Design the inboard half of a gearmotor's two-part output shaft; it turns with the wheel at 200 rpm and carries a light slotted disc for counting turns. Measured inboard from the gearbox's middle plane, a loose gear on the shaft's steel core ends at 1.3 mm and must be kept from wandering further. A crown gear of 7.1 mm radius turns 11.25 mm to one side, between 1.7 and 3.9. The case wall lies from 8.2 to 9.4 with a 7.3 mm bore, and loads this half with about 7 N. The disc's socket takes a 5.4 mm round with flats 3.6 mm apart, from a shoulder at 10.5 to the tip at 18.4, which has a hole of about 1.9 mm. The core pin is 3 mm thick up to 9, then cones to a 1.9 mm knurled tip ending at 14.4. When the wheel is pressed on, 95 N runs through the pin into this piece. Yearly need: 80,000.

Acetal runs well in a plain plastic bore, and moulding gives the flats, journal and pin seat in one shot, parted at the flange.

A stem of 5.4 mm reaches in to 1.4 mm from the middle plane. It stops the loose gear with 0.1 mm of play, and it clears the crown gear by more than 1 mm. With flange and journal it surrounds the core pin's body for 7.6 mm, which holds the two in line.

The 9 mm flange runs 0.15 mm from the case wall and takes end thrust. The 7.2 mm journal beyond it has 0.1 mm of play.

The pin's seat is blind and 0.02 mm tight. The pressing force lands on its floor, where 1 mm of plastic is left before the tip hole: 95/(3.14 x 1.88 x 1) = 16 MPa in shear, which acetal stands. The flatted end tapers 0.6 degrees a side to leave the mould.

The part in CadQuery (millimetres):

```python
"""Encoder shaft. The inboard half of the output shaft; its stem keeps the second gear in place."""

import math
import cadquery as cq

DRAFT, FINE_DRAFT = 1, 0.6  # the finer one for holes, seats and thin walls
SLOPE, FINE_SLOPE = (math.tan(math.radians(angle)) for angle in (DRAFT, FINE_DRAFT))
CASE_T = 18.8
CASE_WALL = 1.2
SHAFT_D, SHAFT_FLATS, SHAFT_L, FLAT_L, JOURNAL_D, END_HOLE = 5.4, 3.6, 36.8, 7.9, 7.2, (1.8, 3)
THRUST_D, THRUST_T, THRUST_PLAY = 9, 1, 0.15
CORE_PIN_D, CORE_PIN_BODY, CORE_PIN_TIP_D, CORE_PIN_L = 3, 18, 1.9, 28.8  # its tips reach through the journals into the flatted ends
CORE_PIN_CONE = 1
KNURL_GRIP = 0.02
RUN, END_PLAY, LEAD_IN = 0.2, 0.1, 0.3  # loose play, end play and chamfer of the mouldings
SECOND_Z = (-1.3, 0.7)
HALF_T = CASE_T / 2
CEILING = HALF_T - CASE_WALL
FLANGE_Z = CEILING - THRUST_PLAY
SHOULDER_Z = SHAFT_L / 2 - FLAT_L
STEM_END = END_PLAY - SECOND_Z[0]


def double_d(diameter, flats, z=0):
    """A circle with two flats, which face +y and -y."""
    r, y = diameter / 2, flats / 2
    x = math.sqrt(r**2 - y**2)
    return (
        cq.Workplane("XY", origin=(0, 0, z))
        .moveTo(x, -y)
        .threePointArc((r, 0), (x, y))
        .lineTo(-x, y)
        .threePointArc((-r, 0), (-x, -y))
        .close()
        .val()
    )


def cored_hole(diameter, length):
    """A moulded hole of that diameter at its far end; it opens toward z = 0."""
    mouth = diameter + 2 * length * FINE_SLOPE
    return cq.Workplane(obj=cq.Solid.makeCone(mouth / 2, diameter / 2, length))


def shaft_section(z):
    """The TT standard shaft, 5.4 x 3.6, at z from its shoulder. Shaft and sockets have the same slight taper."""
    taper = 2 * z * FINE_SLOPE
    return double_d(SHAFT_D - taper, SHAFT_FLATS - taper, z)


def flatted_end():
    """The flatted end, from its shoulder at z = 0."""
    flats = cq.Solid.makeLoft([shaft_section(z) for z in (0, FLAT_L)], True)
    return cq.Workplane(obj=flats).faces(">Z").edges().chamfer(LEAD_IN)


def core_pin_seat(mouth):
    """The stepped blind hole for the core pin. Its body is tight, its knurled tip bites into the wall and stands on the floor."""
    body, tip = (CORE_PIN_D - KNURL_GRIP) / 2, (CORE_PIN_TIP_D - KNURL_GRIP) / 2
    step, floor = CORE_PIN_BODY / 2 + RUN, CORE_PIN_L / 2
    return (
        cq.Workplane("XZ")
        .polyline([(0, mouth), (body + LEAD_IN, mouth), (body, mouth + LEAD_IN), (body, step), (tip, step + CORE_PIN_CONE), (tip, floor), (0, floor)])
        .close()
        .revolve(360, (0, 0), (0, 1))
    )


stem_l = FLANGE_Z - THRUST_T - STEM_END

# stem, thrust flange and journal
shaft = (
    cq.Workplane("XZ")
    .polyline([
        (0, STEM_END),
        (SHAFT_D / 2, STEM_END),
        (SHAFT_D / 2 + stem_l * SLOPE, FLANGE_Z - THRUST_T),
        (THRUST_D / 2, FLANGE_Z - THRUST_T),
        (THRUST_D / 2, FLANGE_Z),
        (JOURNAL_D / 2, FLANGE_Z),
        (JOURNAL_D / 2, SHOULDER_Z - LEAD_IN),
        (JOURNAL_D / 2 - LEAD_IN, SHOULDER_Z),
        (0, SHOULDER_Z),
    ])
    .close()
    .revolve(360, (0, 0), (0, 1))
    .union(flatted_end().translate((0, 0, SHOULDER_Z)))
    .cut(cored_hole(*END_HOLE).rotate((0, 0, 0), (1, 0, 0), 180).translate((0, 0, SHAFT_L / 2)))
    .cut(core_pin_seat(STEM_END))
)

result = shaft
```
